- One sheet of the stator stack of a three-phase stepper motor, 95 mm long; the stack is also the motor's outer wall.
- Datum: shaft axis, with 0 degrees square to one side.
- Rotor: 68.06 mm across, 50 teeth, 1.7 mm wide at the tip; the radial gap is to be 0.12 mm.
- Twelve coils, four in series for each phase, all wound the same way; each has 36 turns of 1.0 mm wire at 1.06 mm pitch, in five layers, wound through the slot mouths.
- Outside: within 110 mm square; M8 heads, 13 mm across, must pass at 45 degrees on a 126 mm circle.
- Four M6 screws on a 110 mm circle, at 30 degrees and every 90 from there.
- End insulators: two 2.9 mm pegs at 53 mm radius, at 150 and 330 degrees, their distance scattering by 0.3 mm.
- Flux alternates at up to 1,250 Hz.
- 1.88 million a year.

Alternating flux calls for thin insulated sheet, and nearly two million pieces justify a progressive die. I use 0.5 mm M400-50A.

Twelve poles, 7 mm wide, carry three teeth at 7.2 degrees and four at 6.9 degrees in turn. With 50 rotor teeth, poles 90 degrees apart then stand alike, as coils wound the same way need. Between the shoes a mouth of about 5.7 mm lets the winding needle in.

The slot floor lies 47.3 mm from the axis. The corners are cut back to flats 72 mm wide, which clears the M8 heads and leaves 6.5 mm of yoke. Half a pole's flux needs 3.5 mm.

The screw holes are 6.6 mm and stand behind poles. The peg slots are 3 mm wide, which clocks the insulator, and 3.5 mm long radially, which forgives the pegs' distance. Four grooves, 0.3 mm deep, take weld seams. The bore is finished at 68.3 mm by honing the stack. The die cuts it at 68.2 mm, which leaves 0.05 mm a side to hone. A sheet cut at 68.3 mm would leave nothing, and honing would open the gap over 0.12 mm. The stack's two end sheets are honed with the rest, so I ask their designer for the same 68.2 mm.

CAD program (FreeCAD, mm):

```python
"""Stator lamination."""

import math
import FreeCAD as App
import Part
from FreeCAD import Vector

FRAME = 110
LOBE = 72  # width of each flat between the corner recesses
LOBE_R, RECESS_R = 4, 7
TIE_PCD, TIE_ANGLE = 110, 30
TIE_HOLE = 6.6
SHEET = 0.5
BORE, HONING = 68.3, 0.05  # finished bore, and the stock a side that the die leaves for honing the stack
POLES, POLE_W = 12, 7
POLE_TEETH = ((3, 7.2), (4, 6.9))  # teeth and their pitch on alternate poles
TOOTH_W, TOOTH_H = 1.7, 1.6
SHOE_X, SLOT_FLOOR, SLOT_R = 37.8, 47.3, 0.6  # back of the pole shoes and floor of the slots, from the axis
SEAM_X, SEAM_R, SEAM_H = -16.5, 0.8, 0.3  # a groove for a weld seam along each flat
PEG_R, PEG_ANGLE, PEG_SLOT_W, PEG_SLOT_L = 53, 150, 3, 3.5

ORIGIN, Z = Vector(0, 0, 0), Vector(0, 0, 1)


def turned(point, angle):
    return App.Rotation(Z, angle).multVec(point)


def polar(radius, angle):
    return turned(Vector(radius, 0, 0), angle)


TIES = [polar(TIE_PCD / 2, TIE_ANGLE + 90 * k) for k in range(4)]


def upright_edges(body, reach):
    """The upright edges at which |x| + |y| equals reach."""
    return [e for e in body.Edges if e.BoundBox.ZLength > SHEET / 2
            and abs(abs(e.CenterOfMass.x) + abs(e.CenterOfMass.y) - reach) < 1e-4]


def lobed(width, lobe, outer_r, inner_r):
    """The sheet's body: a square with its four corners recessed."""
    body = Part.makeBox(width, lobe, SHEET, Vector(-width / 2, -lobe / 2, 0))
    body = body.fuse(Part.makeBox(lobe, width, SHEET, Vector(-lobe / 2, -width / 2, 0))).removeSplitter()
    body = body.makeFillet(inner_r, upright_edges(body, lobe))
    return body.makeFillet(outer_r, upright_edges(body, (width + lobe) / 2))


def tooth_flank(radius, angle, side, width=TOOTH_W):
    """The point at that radius on one flank of the tooth that stands at that angle."""
    return polar(radius, angle + side * math.degrees(math.asin(width / 2 / radius)))


def slot_corner(pole, x, side):
    return turned(Vector(x, side * POLE_W / 2, 0), pole * 360 / POLES)


HALF_SLOT = 180 / POLES
POLE_ROOT = (SLOT_FLOOR - POLE_W / 2 * math.sin(math.radians(HALF_SLOT))) / math.cos(math.radians(HALF_SLOT))


def pole_teeth(pole):
    count, pitch = POLE_TEETH[pole % 2]
    return [pole * 360 / POLES + (k - (count - 1) / 2) * pitch for k in range(count)]


def rounded_polyline(points, radius):
    """The edges of an open polyline with its inner corners rounded."""
    edges, start = [], points[0]
    for before, corner, after in zip(points, points[1:], points[2:]):
        a = (before - corner).normalize()
        b = (after - corner).normalize()
        half = a.getAngle(b) / 2
        first = corner + a * (radius / math.tan(half))
        last = corner + b * (radius / math.tan(half))
        middle = corner + (a + b).normalize() * (radius / math.sin(half) - radius)
        edges.append(Part.LineSegment(start, first).toShape())
        edges.append(Part.Arc(first, middle, last).toShape())
        start = last
    edges.append(Part.LineSegment(start, points[-1]).toShape())
    return edges


def pole_side(pole, side):
    """The corners of one side of a pole, from the tip of its last tooth to the slot floor."""
    at, teeth = pole * 360 / POLES, pole_teeth(pole)
    edge = tooth_flank(BORE / 2 - HONING, teeth[0] if side < 0 else teeth[-1], side)
    shoe = turned(Vector(SHOE_X, turned(edge, -at).y, 0), at)
    return [edge, shoe, slot_corner(pole, SHOE_X, side), slot_corner(pole, POLE_ROOT, side)]


def stator_window():
    """The bore with the pole teeth and the twelve slots."""
    tip, root = BORE / 2 - HONING, BORE / 2 + TOOTH_H
    edges = []
    for pole in range(POLES):
        teeth = pole_teeth(pole)
        for k, tooth in enumerate(teeth):
            if k > 0:
                edges += rounded_gap(teeth[k - 1], tooth, tip, root)
            edges.append(Part.Arc(tooth_flank(tip, tooth, -1), polar(tip, tooth), tooth_flank(tip, tooth, 1)).toShape())
        # the slot between this pole and the next
        edges += rounded_polyline(pole_side(pole, 1) + pole_side(pole + 1, -1)[::-1], SLOT_R)
    return Part.Face(Part.Wire(edges)).extrude(Vector(0, 0, SHEET))


def rounded_gap(a, b, tip, root):
    """The edges of the gap between the teeth at angles a and b."""
    points = [tooth_flank(tip, a, 1), tooth_flank(root, a, 1), tooth_flank(root, b, -1), tooth_flank(tip, b, -1)]
    return [Part.LineSegment(p, q).toShape() for p, q in zip(points, points[1:])]


def stator_outline():
    groove = Part.makeCylinder(SEAM_R, SHEET, Vector(SEAM_X, FRAME / 2 - SEAM_H + SEAM_R, 0))
    return lobed(FRAME, LOBE, LOBE_R, RECESS_R).cut([groove.rotated(ORIGIN, Z, 90 * k) for k in range(4)])


def peg_slot(angle):
    """A slot for a peg, long in the radial direction."""
    r, h = PEG_SLOT_W / 2, (PEG_SLOT_L - PEG_SLOT_W) / 2
    wire = Part.Wire([
        Part.LineSegment(Vector(PEG_R - h, -r, 0), Vector(PEG_R + h, -r, 0)).toShape(),
        Part.Arc(Vector(PEG_R + h, -r, 0), Vector(PEG_R + h + r, 0, 0), Vector(PEG_R + h, r, 0)).toShape(),
        Part.LineSegment(Vector(PEG_R + h, r, 0), Vector(PEG_R - h, r, 0)).toShape(),
        Part.Arc(Vector(PEG_R - h, r, 0), Vector(PEG_R - h - r, 0, 0), Vector(PEG_R - h, -r, 0)).toShape(),
    ])
    return Part.Face(wire).extrude(Vector(0, 0, SHEET)).rotated(ORIGIN, Z, angle)


sheet = stator_outline().cut(stator_window())
sheet = sheet.cut([Part.makeCylinder(TIE_HOLE / 2, SHEET, tie) for tie in TIES])
sheet = sheet.cut([peg_slot(PEG_ANGLE + 180 * k) for k in range(2)])

result = sheet
Part.show(result)
```
